- Job: hold a sample of 25 mL, up to 100 g, while it is ashed or melted for trace-metal analysis. It is the whole crucible, in one piece.
- Datum: top face of a level furnace plate, z = 0, on the axis of its hole.
- Plate: flat for 60 mm across; hole 13 mm, with a 90° countersink to 17 mm at z = 0. The crucible centres itself in the hole within 1.5 mm and stays level with the charge anywhere.
- Room: 66 mm across, 25 mm above the datum, 16 mm below it.
- Top: takes a loose flat cover. Mouth at least 50 mm, brim volume at least 40 mL.
- Inside corners: radius 2 mm or more.
- Heat: from cold straight into 1,000 °C, for hours. Washed in water and dilute HCl or HNO3.
- Metallic impurities at most 50 ppm; mass at most 35 g.
- 2,000 a year.

Purity and sudden heat together point to clear fused quartz, which grows only 0.55 millionths per kelvin. It is too stiff when hot to press, so I work it from drawn tube on a glass lathe, anneal it, then grind the rim flat for the cover.

Tube of 60 × 2 mm gives a 56 mm mouth; at 22 mm high the dish holds 49 mL and weighs about 29 g. The heel, 6 mm outside and 4 mm inside, keeps the glass even and leaves a 48 mm flat seat. With 100 g right against the wall, 3.9 N·mm tips it and 6.9 N·mm of its own weight holds it.

A 12 mm hollow stem, 15 mm long, centres it in the hole. Its tip is shut to hold the melt, so its bore becomes a well that needs a swab to clean. The 2 mm root fillet ends 16 mm across, inside the countersink, so the base sits flat.

CAD program (CadQuery, mm):

```python
"""Bowl."""

import cadquery as cq

BOWL_D = 60
BOWL_HEIGHT = 22
WALL = 2
FLOOR = 2               # least thickness
HEEL_R = 6
RIM_BREAK = 0.3         # both edges of the ground rim
RIPPLES = 4
RIPPLE_START = 7.5      # radius of the innermost crest
RIPPLE_PITCH = 4.5      # hand work spaces them unevenly
RIPPLE_HEIGHT = 0.2     # over the floor, at most
RIPPLE_R = 5
STEM_D = 12
STEM_WALL = 2.5
STEM_LENGTH = 15
LIP_R = 3               # mouth of the well
ROOT_R = 2              # blends the stem into the base
TIP_R = 5               # closed in the flame
BOWL_R = BOWL_D / 2
BORE_R = BOWL_R - WALL
STEM_R = STEM_D / 2
WELL_R = STEM_R - STEM_WALL
WELL_Z = STEM_WALL - STEM_LENGTH


def skin_profile(top):
    """Root, base, heel and wall."""
    return [(STEM_R, 0, ROOT_R), (BOWL_R, 0, HEEL_R), (BOWL_R, top)]


def room_profile(top):
    """Lip, ripples, heel and bore."""
    corners = [(WELL_R, FLOOR, LIP_R)]
    for k in range(RIPPLES):
        crest = RIPPLE_START + k * RIPPLE_PITCH
        corners += [(crest, FLOOR + RIPPLE_HEIGHT, RIPPLE_R), (crest + RIPPLE_PITCH / 2, FLOOR, RIPPLE_R)]
    return corners + [(BORE_R, FLOOR, HEEL_R - WALL), (BORE_R, top)]


def half_section(corners):
    """Sketch of a profile, closed to the axis at its top."""
    top = corners[-1][1]
    points = [corner[:2] for corner in corners] + [(0, top)]
    half = cq.Sketch().polygon([*points, points[0]])
    for r, z, radius in [corner for corner in corners if len(corner) == 3]:
        half = half.reset().vertices(cq.selectors.NearestToPointSelector((r, z, 0))).fillet(radius)
    return half.reset()


skin = half_section([(0, -STEM_LENGTH), (STEM_R, -STEM_LENGTH, TIP_R), *skin_profile(BOWL_HEIGHT)])
room = half_section([(0, WELL_Z), (WELL_R, WELL_Z, TIP_R - STEM_WALL), *room_profile(BOWL_HEIGHT)])

result = (
    cq.Workplane("XZ")
    .placeSketch(skin)
    .revolve(360, (0, 0, 0), (0, 1, 0))
    .cut(cq.Workplane("XZ").placeSketch(room).revolve(360, (0, 0, 0), (0, 1, 0)))
    .faces(">Z")
    .edges()
    .chamfer(RIM_BREAK)
)
```
